Something has to keep the driven wheel of a pool robot on its stub.

The stub is plastic, 18 mm in diameter at its flat end, with a cored hole for a 4.2 mm thread-forming screw in the middle. Two slots in that end, opposite each other, run from 5 to 7.4 mm radius; they are 3.2 mm wide and 1.5 mm deep. A fixed sleeve of 22.4 mm diameter surrounds the stub and ends level with it. The acetal wheel turns on the sleeve. Its bore is 22.7 mm and its hub stops 0.3 mm short of the stub's end. Three bosses on the wheel sweep round just outside 29 mm diameter.

When the robot turns on the spot, the wheel pushes outward with up to about 60 N. It reverses often and runs wet, with no grease. Yearly need: 40,000, two per robot.

The wheel rubs on this part in both directions, so a plain washer would turn with it and work the screw loose. Two lugs, 2.9 mm wide and 1.3 mm deep, sit in the stub's slots and hold the disc still.

It is 26 mm in diameter. That overlaps the wheel's bore by 1.65 mm all round and clears the turning bosses by 1.5 mm. The contact ring is π/4 x (26² - 22.7²) = 126 mm², so 60 N presses with about 0.5 MPa. The thickness is 3.5 mm. The stub and the sleeve lie behind the disc, so against an outward push only the screw's 8 mm head holds it. The disc bends from the edge of that head, 8.2 mm inside the middle of the contact ring: 60 N x 8.2 mm / (π x 8 mm) = 19.6 N mm per mm of edge, and 6 x 19.6 / 3.5² = 9.6 MPa. HDPE yields at about 25 MPa and should stay under about 10 MPa when the load keeps returning. A 2.5 mm disc would see 6 x 19.6 / 2.5² = 19 MPa, nearly twice that limit. With 3.5 mm under its head, the 16 mm screw reaches 12.5 mm into the stub.

HDPE slides on wet acetal without grease and does not rust, unlike a plain steel washer. It is injection moulded, lugs included. The screw hole is 4.6 mm, and the outer edge has a 0.5 mm chamfer.

The part in build123d (millimetres):

```python
"""Retaining disc. ."""

from math import radians, tan
from build123d import *

CLEAR = {2.9: 3.2, 3: 3.2, 3.5: 3.9, 4.2: 4.6}
KEEPER_T = 3.5  # the wheel's push bends the disc outward from the screw's head


def stack(*bands):
    """One solid from lofts that stand on each other; each band is a list of outlines, smooth within itself."""
    lofts = [Solid.make_loft(band, ruled=len(band) == 2) for band in bands]
    return lofts[0].fuse(*lofts[1:]).solid() if lofts[1:] else lofts[0]


def block(x0, x1, y0, y1, z0, z1, draft=0.0):
    """A rib or pad with these sizes at z1, which draft makes larger toward z0."""
    (x0, x1), (y0, y1), g = sorted((x0, x1)), sorted((y0, y1)), abs(z1 - z0) * tan(radians(draft))
    if not draft:
        return Solid.make_box(x1 - x0, y1 - y0, abs(z1 - z0), Plane((x0, y0, min(z0, z1))))
    return stack([Wire.make_polygon([(x0 - e, y0 - e, z), (x1 + e, y0 - e, z), (x1 + e, y1 + e, z), (x0 - e, y1 + e, z)]) for z, e in ((z0, g), (z1, 0))])


def post(x, y, z0, z1, d, draft=0.7, on=Plane.XY):
    """A boss or core pin of diameter d at z1, which draft makes larger toward z0; with a negative draft, d holds at z0."""
    root = Plane(on.from_local_coords((x, y, z0)), z_dir=on.z_dir * (1 if z1 > z0 else -1))
    h = abs(z1 - z0)
    taper = h * tan(radians(draft))
    return Solid.make_cone(d / 2 + max(taper, 0), d / 2 + min(taper, 0), h, root) if draft else Solid.make_cylinder(d / 2, h, root)


def hole(x, y, z0, z1, d, on=Plane.XY):
    return post(x, y, z0, z1, d, 0, on)


def turned(shape, count, start=0.0):
    """Copies of a feature, evenly round the z axis."""
    return [shape.rotate(Axis.Z, start + 360 * k / count) for k in range(count)]


with BuildPart() as disc:
    Cylinder(13, KEEPER_T, align=(Align.CENTER, Align.CENTER, Align.MIN))
    chamfer(disc.edges().group_by(Axis.Z)[-1], 0.5)
    add(turned(block(5.2, 7.2, -1.45, 1.45, 1, -1.3), 2))
    add(hole(0, 0, 0, KEEPER_T, CLEAR[4.2]), mode=Mode.SUBTRACT)

result = disc.part
```
